- Ties together the back of a scooter's steering head: two upright posts and, between them, the tail of a bearing block.
- All three rear faces lie in one plane. Measured from the tail's centre, the posts' centrelines are at ±40 mm.
- Each post is 40 mm wide with an 8.2 mm slot down its middle, which takes M6 slot nuts. At the post's face the slot opens to 11 mm, 0.8 mm deep. The tail is 39.4 mm wide and has an M6 thread, 15 mm deep.
- Front-wheel loads of up to 2.1 kN go through the block's own flange on the far side. This part keeps the posts parallel and steadies the tail, so it sees little beyond the clamp of its screws.
- It faces the rider's knees: nothing sharp or standing out.
- Outdoors, all weather.
- Two per machine, 6,000 a year.

The flange on the far side carries the wheel's load, so a plastic tie is enough here. Glass-filled nylon can be moulded with its ribs and screw seats in one shot, which suits 6,000 a year better than milling plate.

The plate is 120 x 40 mm, the full width of post, tail and post, and 8 mm thick. Three M6 countersinks at -40, 0 and 40 mm put every head flush on the side that faces the rider. The outer edge has a 1.2 mm chamfer.

From the mounting face, pockets 4.5 mm deep leave a 3.5 mm skin with 2.4 mm ribs and a 3 mm rim. Solid bosses round the screws, 14 mm at the tail and 20 mm at the posts, reach down to the metal, so the clamp squeezes material and doesn't bend the skin. The outer two are larger because each stands over the slot's 11 mm mouth. A 14 mm boss bears there on two slivers only 1.5 mm wide, 18 mm² in all. An M6 screw at 5 N m clamps with about 4.2 kN, some 235 MPa if the boss carries it alone, and the nylon gives way. At 20 mm the boss bears on 106 mm², at about 40 MPa, which the nylon stands. Its wall of 6.7 mm, nearly twice the skin, lengthens the cooling and may leave a shallow sink round the head. The flat mounting face is the parting plane, and no slides are needed.

The part in CadQuery (millimetres):

```python
"""Head plate."""

import math
import cadquery as cq

DRAFT = 0.7
PIN_DRAFT = 0.55
WALL = 3
M6_HOLE = 6.6
M6_SINK = 13.5
GRID, HALF, EDGE = 40, 20, 2
HEAD_PLATE = 8


def tan(degrees):
    return math.tan(math.radians(degrees))


def sunk_section(depth, above=2):
    """A moulded M6 clearance hole with the countersink of ISO 10642."""
    head, neck = M6_SINK / 2, M6_HOLE / 2 + (depth - 3) * tan(PIN_DRAFT)
    return [(0, above), (head, above), (head, 0), (neck, neck - head), (M6_HOLE / 2, -depth), (0, -depth)]


screws = [(x, 0) for x in (-GRID, 0, GRID)]
pockets = (
    cq.Sketch()
    .rect(3 * GRID - 2 * WALL, GRID - 2 * WALL)
    .vertices()
    .fillet(1)
    .reset()
    .circle(14 / 2, mode="s")
    # the outer bosses bear on the posts on both sides of the slot's 11 mm mouth
    .push(screws[::2])
    .circle(20 / 2, mode="s")
    .reset()
    .rect(3 * GRID, 2.4, mode="s")
    .push([(k * HALF, 0) for k in range(-2, 3)])
    .rect(2.4, GRID, mode="s")
    .reset()
)

plate = (
    cq.Workplane("XY")
    .placeSketch(cq.Sketch().rect(3 * GRID, GRID).vertices().fillet(EDGE).reset())
    .extrude(HEAD_PLATE, taper=DRAFT)
    .faces(">Z")
    .edges()
    .chamfer(1.2)
)
plate = plate.cut(cq.Workplane("XY").placeSketch(pockets).extrude(HEAD_PLATE - 3.5, taper=DRAFT))

countersink = (
    cq.Workplane("XZ")
    .polyline(sunk_section(HEAD_PLATE))
    .close()
    .revolve(360, (0, 0, 0), (0, 1, 0))
)
for x, y in screws:
    plate = plate.cut(countersink.translate((x, y, HEAD_PLATE)))

result = plate
```
